We need the end plate of a finger's screw drive in a prosthetic hand, four per hand and 4,000 a year. It closes the drive housing from below, carries the motor and holds the lead screw's bush.

Origin: the screw's axis at the housing's lower face; y toward the motor. The bush has a 5 mm shank, 2 mm long, and a flange on the housing's side. The motor stands at y = 11.4, its face flush with the housing's, with a 2.5 mm shaft and M1.6 threads at x = ±3.7. The housing has M1.6 threads at x = ±3.8, y = 6.2. Its foot is a half circle of 6.8 mm radius round the screw, and from there at least 13 mm wide up to y = 18.4.

Gears run across the plate's underside, starting 2.3 mm below the housing. When the drive homes, the screw presses the bush away from the housing with 107 N.

All that happens here happens in one plane, so a flat plate does it: 2 mm of 7075-T6, laser cut, then reamed and countersunk. Two millimetres leaves 0.3 mm to the gears, and four countersunk M1.6 holes on that side keep the screw heads out of their way.

The outline is two arcs joined by tangents, 6.8 mm in radius round the bush and 5.7 mm round the motor, which stays within the housing's foot.

The bush's seat is reamed to 5 mm for a press fit, with a lead-in on the housing's side. The motor's shaft passes a 3 mm hole.

The housing's screws all lie on one side of the bush, so the plate works as a cantilever. 107 N × 6.2 mm is 660 N mm, and across the countersinks that makes about 165 MPa. It is the reason for 7075 rather than a soft sheet.

The part in build123d (millimetres):

```python
"""Gear plate. z = 0 is its underside, toward the gears; the housing's lower face, the brief's origin, is at z = 2."""

import math
from typing import NamedTuple
from build123d import *

class Drilled(NamedTuple):
    """A hole from its mouth inward. tap: length of thread of size d; sink: countersink at the mouth."""
    at: tuple
    along: tuple
    d: float
    depth: float
    tap: float = 0
    sink: float = 0
    reamed: bool = False


SCREW = {1.6: (0.35, 3.0, 1.8), 2: (0.4, 3.8, 2.2), 2.5: (0.45, 4.7, 2.7), 3: (0.5, 5.5, 3.2)}
PITCH = {d: row[0] for d, row in SCREW.items()} | {4: 0.7, 8: 1}
SUNK = 0.1  # screw heads lie this far under their face
MODULE = 0.4
PINION_TEETH = 21
WHEEL_TEETH = 36
CENTRES = MODULE * (PINION_TEETH + WHEEL_TEETH) / 2
MOTOR_HOLES = 7.4
BUSH_D = 5
BEARING_BOSS_R = 6.8
MOTOR_BOSS_R = 5.7
PLATE_T = 2
PLATE_SCREW = (3.8, 6.2)


def tangent_loop(*circles):
    """A closed outline of lines and arcs round circles (x, y, r), counter-clockwise; r is 0 at a corner and negative in a hollow."""
    spans = []
    for (x0, y0, r0), (x1, y1, r1) in zip(circles, circles[1:] + circles[:1]):
        out = math.atan2(y1 - y0, x1 - x0) - math.acos((r0 - r1) / math.hypot(x1 - x0, y1 - y0))
        way = Vector(math.cos(out), math.sin(out))
        spans.append((Vector(x0, y0) + way * r0, Vector(x1, y1) + way * r1))
    edges = []
    for (a, b), (c, _) in zip(spans, spans[1:] + spans[:1]):
        edges.append(Edge.make_line(a, b))
        if (c - b).length > 1e-6:
            edges.append(Edge.make_tangent_arc(b, b - a, c))
    return Face(Wire(edges))


def corners(*points):
    return Face(Wire.make_polygon(points))


def turned(profile):
    """The solid that a half section of (radius, z) corners sweeps about z."""
    return Solid.revolve(Plane.XZ * corners(*profile), 360, Axis.Z)


def drill(holes):
    """The solids of Drilled holes, to be subtracted from a part. A tapped hole has its major diameter as far as the thread goes."""
    for hole in holes:
        r, core = hole.d / 2, (hole.d - PITCH[hole.d]) / 2 if hole.tap else hole.d / 2
        mouth = [(hole.sink / 2 + 1, -1), (r, hole.sink / 2 - r)] if hole.sink else [(r, -0.5 * hole.reamed)]
        step = [(r, hole.tap), (core, hole.tap), (core, hole.depth)] if 0 < hole.tap < hole.depth else [(r, hole.depth)]
        yield Plane(hole.at, z_dir=hole.along) * turned([(0, mouth[0][1]), *mouth, *step, (0, hole.depth)])


def screw_hole(at, along, d, depth):
    """Clearance hole and countersink for an ISO 7046 screw."""
    return Drilled(tuple(at), tuple(along), SCREW[d][2], depth, sink=SCREW[d][1] + 2 * SUNK)


def both_sides(*spots):
    return [(side * x, y) for x, y in spots for side in (-1, 1)]


def plate_outline():
    return tangent_loop((0, 0, BEARING_BOSS_R), (0, CENTRES, MOTOR_BOSS_R))


PLATE_HOLES = [screw_hole((x, y, 0), (0, 0, 1), 1.6, PLATE_T) for x, y in both_sides(PLATE_SCREW, (MOTOR_HOLES / 2, CENTRES))]
PLATE_SEAT, PLATE_SHAFT_HOLE = Drilled((0, 0, PLATE_T), (0, 0, -1), BUSH_D, PLATE_T, sink=BUSH_D + 0.6, reamed=True), 3
outline = plate_outline()
holes = PLATE_HOLES

with BuildPart() as plate:
    with BuildSketch():
        add(outline)
        with Locations((0, CENTRES)):
            Circle(PLATE_SHAFT_HOLE / 2, mode=Mode.SUBTRACT)
    extrude(amount=PLATE_T)
    add(list(drill([PLATE_SEAT, *holes])), mode=Mode.SUBTRACT)

result = plate.part
```
